In a robot's wheel drive, a partition is needed between the brushless motor and its planetary reducer. It carries one end of the rotor and keeps the two housings in line. Distances count from the motor housing's end face, positive toward the reducer.

- Motor housing: 92 mm outside, 70 mm bore. The windings end at -4 mm.
- Rotor shaft: 8 mm, with a 608 bearing (22 x 7 mm) against a shoulder at -3 mm. The shaft's other bearing locates it, so this one must be free to move lengthwise.
- Ring gear: 92 mm outside, 70.8 mm across its tooth tips. Its end face stands at +5 mm, so that its planets line up with the sun gear on the rotor shaft.
- The first planet stage floats. Its pins, on a 43.2 mm circle, end 2.2 mm inside the ring gear, and need a face to run up against.
- Four M5 screws on an 82 mm circle clamp the stack.
- Reaction torque through the joint: 44 N m.
- The rim stands in the weather, so the joints on both sides must keep water out (IP65).
- 240 a year.

Everything here is round and concentric, so the shield is turned from aluminium 6061 and anodised black. The motor's spigot and the bearing seat are cut in one chucking, because the rotor's air gap depends on them. The ring gear's pilot follows from the other side.

The flange is 92 mm across and 5 mm thick. On the motor side a 69.96 mm spigot reaches 3 mm into the housing and stays 1 mm clear of the windings. On the other side a 70.76 mm pilot, 2 mm high, centres the ring gear on its tooth tips.

The seat is 22.01 mm wide and 7.2 mm deep, so the bearing can slide and has 0.2 mm to spare at its back. A 17 mm hole passes the shaft. The face round it is plain, and stops the floating planet pins after 0.2 mm.

Four 5.5 mm holes pass the screws, whose clamping carries the torque by friction. A thin film of removable sealant on both faces of the flange keeps water out. Even if it lowers the friction to 0.1, four screws tightened to 4 kN each hold 0.1 x 4 x 4000 N x 0.041 m = 66 N m.

CAD program (CadQuery, mm):

```python
"""End shield."""

import cadquery as cq

DRIVE_D = 92
SLIP = 0.04
H6 = 0.01
DRIVE_BORE = 70
DRIVE_PCD = 82
PILOT = 2
SHIELD_T = 5
SHIELD_SPIGOT = 3
GEAR_MODULE = 0.6
RING_TEETH = 120
GEAR_BORE = (RING_TEETH - 2) * GEAR_MODULE
BEARINGS = {"608": (8, 12.5, 22, 7), "698": (8, 11.5, 19, 6), "6005": (25, 32, 47, 12), "6805": (25, 28.8, 37, 7), "71905": (25, 30.5, 42, 9)}  # bore, inner ring, outside, width
END_PLAY = 0.2
CLEAR = {2: 2.4, 3: 3.4, 4: 4.5, 5: 5.5, 6: 6.6, 8: 9}


def seat_of(kind, fit):
    """The radius of a bearing's bore in its housing, and the bearing's width."""
    return (BEARINGS[kind][2] + fit) / 2, BEARINGS[kind][3]


SPIGOT_R = (DRIVE_BORE - SLIP) / 2
GEAR_PILOT_R = (GEAR_BORE - SLIP) / 2
SHIELD_FLOOR = BEARINGS["608"][3] - SHIELD_SPIGOT + END_PLAY


def make_end_shield():
    """Its bearing floats; the one in the motor housing locates the shaft."""
    seat = seat_of("608", H6)[0]
    return (
        cq.Workplane("XY")
        # flange and case bolts
        .circle(DRIVE_D / 2).extrude(SHIELD_T)
        .edges("%CIRCLE").chamfer(0.5)
        .faces(">Z").workplane()
        .polarArray(DRIVE_PCD / 2, 0, 360, 4).hole(CLEAR[5])
        # gear pilot
        .faces(">Z").workplane()
        .circle(GEAR_PILOT_R).extrude(PILOT)
        .faces(">Z").edges().chamfer(0.5)
        # spigot and bearing seat
        .faces("<Z").workplane()
        .circle(SPIGOT_R).extrude(SHIELD_SPIGOT)
        .faces("<Z").workplane()
        .circle(seat).cutBlind(-(SHIELD_SPIGOT + SHIELD_FLOOR))
        .faces("<Z").edges().chamfer(0.5)
        # shaft opening
        .faces(">Z").workplane()
        .hole(2 * 8.5)
    )


result = make_end_shield()
```
